In a robotic finger the end joint follows the middle joint through a pair of links, one on each side. This is that link, the same on both sides.

- Lower pin: 2 mm, fixed in the link before the middle joint, 3.8 mm behind and 3.5 beyond the joint's axis. This part turns on it.
- Upper pin: 2 mm, fixed in this part; the fingertip turns on it. Pin distance 31.2 mm.
- Free width: 2.9 mm, between a 6.6 mm wide body and side walls 12.4 apart.
- A hub of 2.2 mm radius on the middle joint's axis fills that width. At full curl, 90°, the straight line between the pins passes 2.7 mm from this axis.
- Pull: up to 75 N.
- Greased, unsealed, indoors.
- 320 a year.

At full curl the pin line passes 2.7 mm from the hub's axis, and the hub takes 2.2 of that. A straight bar would have 0.5 mm for half its width, so the link is bowed.

Near the lower pin it becomes a band 3 mm wide whose centre stands 2.9 mm off the pin line. The pull then bends it: 75 N × 2.9 mm over 3.75 mm³ is 58 MPa in a straight bar. In so tight a bend, 2.6 mm in inside radius, the hollow side takes a third more, 77 MPa, and 10 MPa of plain tension comes on top. Aluminium 6061 carries these 87 MPa at a thickness of 2.5 mm, which leaves 0.2 mm of air on each side in the slot.

The outline is milled from plate. The lower eye is reamed to 2.07 and hard anodised, which closes it to about 2.045 and gives a hard running face. The upper eye is 1.99, to hold its pin by a press fit. It is plugged during the anodising, which would otherwise close it to about 1.965, too tight for the 1 mm wall round it.

CAD program (CadQuery, mm):

```python
"""Coupling link. Origin on the lower pin's axis, at half the thickness; x runs along the pins, z toward the upper pin."""

import math
import cadquery as cq

MIDDLE = 32
COUPLER_ROOT, COUPLER_END = (3.8, 3.5), (-5.5, 1.3)  # from the middle joint and the end joint
PIN = 2
PRESS = 0.01
LEAD_IN = 0.3
PIN_SEAT = PIN - PRESS
COATED_EYE = 2.07  # reamed in aluminium; 25 um of hard anodising closes it to 2.045
COUPLER_T = 2.5


def belt(circles):
    """The outline that runs anticlockwise round circles (x, y, r); a negative r is a hollow."""
    normals = [
        math.atan2(b[1] - a[1], b[0] - a[0]) - math.acos((a[2] - b[2]) / math.dist(a[:2], b[:2]))
        for a, b in zip(circles, circles[1:] + circles[:1])
    ]
    arcs = []
    for (x, y, r), a, b in zip(circles, normals[-1:] + normals[:-1], normals):
        sweep = (b - a) % math.tau if r >= 0 else -((a - b) % math.tau)
        arcs.append([(x + r * math.cos(a + sweep * t), y + r * math.sin(a + sweep * t)) for t in (0, 0.5, 1)])

    outline = cq.Workplane("YZ").moveTo(*arcs[-1][2])
    for start, middle, end in arcs:
        outline = outline.lineTo(*start).threePointArc(middle, end)
    return outline.close()


def coupler_length(middle):
    return math.dist(COUPLER_ROOT, (COUPLER_END[0], middle + COUPLER_END[1]))


length = coupler_length(MIDDLE)

link = belt(
    [
        (0, 0, 2),
        (-1.2, 5.4, 5.6),
        (6.5, 17, -5),
        (0, length, 2),
        (-6.5, length - 4, -5),
        (3.5, 17, 5),
        (-1.2, 5.4, -2.6),
    ]
).extrude(COUPLER_T / 2, both=True)

# Holes across the link, with a 45 degree lead-in on the face where a pin goes in
link = (
    link.faces(">X")
    .workplane(origin=(0, 0, 0))
    .pushPoints([(0, 0)])
    .cskHole(COATED_EYE, COATED_EYE + 2 * LEAD_IN, 90)
    .pushPoints([(0, length)])
    .cskHole(PIN_SEAT, PIN_SEAT + 2 * LEAD_IN, 90)
)

result = link
```
